A robot's elbow ends its travel when a steel pin meets rubber buffers. The gap in which this happens lies between a fixed arm and a moving lever, and fingers must not get in.

Datum: the joint's axis, and the arm's inner face at z = 0. The arm runs off toward +x.

- The lever's face lies at z = -7. Its 6 mm pin circles at radius 33, 122° each way from -x.
- The buffers, 12 mm across and 5 thick, sit on the arm's inner face at (24.4, ±22.2).
- A drum of 81.6 mm outside diameter encloses the lever, up to its face.
- The arm is 9 thick. Its end has a radius of 27 round the axis, widens to corners at (27, ±29) rounded by 6, then narrows to ±11 at x = 39.
- The arm has an M3 thread at (45.8, 0).
- One per robot, 100 a year; indoors, under a cloth sleeve.

The guard continues the drum across the gap. It is a ring of the same 81.6 mm outside diameter with a 1.5 mm wall, so nothing steps or catches the cloth. Its inside radius of 39.3 mm clears the buffers' outer edge by 0.3 mm.

The ring is 6.5 mm deep. That leaves 0.5 mm to the moving lever, which is enough to run free and too little for a finger.

The arm is narrower than the ring on the side away from +x, and one could reach past its edge. A 1.5 mm web fills that area, cut to the arm's outline with 0.3 mm of play. It stops at x = 21, as from there the arm's lobes leave only small gaps, under 5 mm wide.

One M3 screw through a 2 mm lug holds the guard, and the web's fit round the arm keeps it from turning. A thin ring with a shaped web would need a mould of its own, so at this number it is sintered in PA12 and dyed black.

The part in build123d (millimetres):

```python
"""Stop guard. Lies inside the elbow's idler arm, and with the drum shuts in the stop pin, the buffers and the ear."""

import math
from collections import namedtuple
from build123d import *

THIN = 2
FORK_STOP_R = 33
BUFFER = (12, 5)
Fork = namedtuple("Fork", "half tongue screws dowel motor_arm idler_arm bearing guard")
BIG_FORK = Fork(39, (42, 14), (4, (-14, 0, 14)), 7, (7, 27), (9, 27), (20, 32, 7), (27, 21.5))  # bearing 6804
ARM_LIP = 3
ELBOW_REACH = 92
ARM_LOBE, ARM_WAIST, ARM_FILLET = (27, 29), (39, 80, 11), 6  # the elbow's arms are waisted (from, to, half width): at its stop the upper link leaves a finger gap of 22 or more
EAR_X = 22
EAR_T = 10
DRUM_WALL = 1.5
DRUM_GAP = 0.5
UP = (Align.CENTER, Align.CENTER, Align.MIN)
CLEAR = {3: 3.4, 4: 4.5, 5: 5.5, 6: 6.6, 8: 9}


def spots(points, z=0.0, way=Location()):
    return [Pos(x, y, z) * way for x, y in points]


def on(frame, places):
    return [frame * place for place in places]


def point(frame, x=0.0, y=0.0, z=0.0):
    return (frame * Pos(x, y, z)).position


def way(frame, x=0.0, y=0.0, z=1.0):
    return (point(frame, x, y, z) - point(frame)).normalized()


def rod(d, z0, z1, at=((0, 0),), frame=Location(), mode=Mode.ADD):
    with Locations(*on(frame, spots(at, z0))):
        Cylinder(d / 2, z1 - z0, align=UP, mode=mode)


def slab(size, z0, z1, at=((0, 0),), r=0.0, frame=Location(), mode=Mode.ADD):
    with BuildSketch(Plane(frame * Pos(0, 0, z0))) as outline:
        with Locations(*at):
            if 2 * r >= min(size[:2]):
                SlotOverall(max(size[:2]), min(size[:2]), rotation=90 * (size[1] > size[0]))
            elif r:
                RectangleRounded(*size[:2], r)
            else:
                Rectangle(*size[:2])
    extrude(outline.sketch, z1 - z0, dir=way(frame), mode=mode)


def sleeve(outside, bore, length):
    with BuildPart() as body:
        rod(outside, 0, length)
        rod(bore, 0, length, mode=Mode.SUBTRACT)
    return body.part


def lug_spot(radius):
    """Where a ring of this radius is screwed to an arm."""
    return [(radius + 5, 0)]


STOP_GUARD_R = FORK_STOP_R + BUFFER[0] / 2 + 0.3 + DRUM_WALL


def tangent_from(radius, x, y):
    """Where the line from a point meets a circle round the origin, on the side away from +x."""
    angle = math.atan2(y, x) + math.acos(radius / math.hypot(x, y))
    return radius * math.cos(angle), radius * math.sin(angle)


def arm_outline(fork, reach, radius, lobes):
    """Lobes carry the buffers of a stop."""
    (wide, tongue), (start, stop, half) = fork.tongue, ARM_WAIST
    bends = [ARM_LOBE] * lobes + [(start, half), (stop, half)] * (reach == ELBOW_REACH)
    side = [*bends, (reach, wide / 2), (reach + tongue + ARM_LIP, wide / 2)]
    side = [tangent_from(radius, *side[0]), *side]
    with BuildSketch(mode=Mode.PRIVATE) as outline:
        Circle(radius)
        Polygon(*((x, -y) for x, y in side), *side[::-1], align=None)
        fillet(outline.vertices().group_by(Axis.X)[-1], 3)
        if bends:
            fillet([outline.vertices().sort_by_distance((x, hand * y, 0))[0] for x, y in bends for hand in (-1, 1)], ARM_FILLET)
    return outline.sketch


def lug(radius, z0, z1):
    """A ring's foot on an arm, with its screw hole."""
    slab((11, 10), z0, z1, [(radius + 4.5, 0)], r=1)
    rod(CLEAR[3], z0, z1, lug_spot(radius), mode=Mode.SUBTRACT)


r, radius, deep = STOP_GUARD_R, BIG_FORK.idler_arm[1], BIG_FORK.half - EAR_X - EAR_T - DRUM_GAP
with BuildPart() as ring:
    rod(2 * r, 0, DRUM_WALL)
    extrude(offset(arm_outline(BIG_FORK, ELBOW_REACH, radius, True), 0.3, mode=Mode.PRIVATE), DRUM_WALL, mode=Mode.SUBTRACT)
    slab((r, 2 * r), 0, DRUM_WALL, [(ARM_LOBE[0] - ARM_FILLET + r / 2, 0)], mode=Mode.SUBTRACT)
    add(Pos(0, 0, -deep) * sleeve(2 * r, 2 * (r - DRUM_WALL), deep))
    lug(r, -THIN, 0)

result = ring.part
```
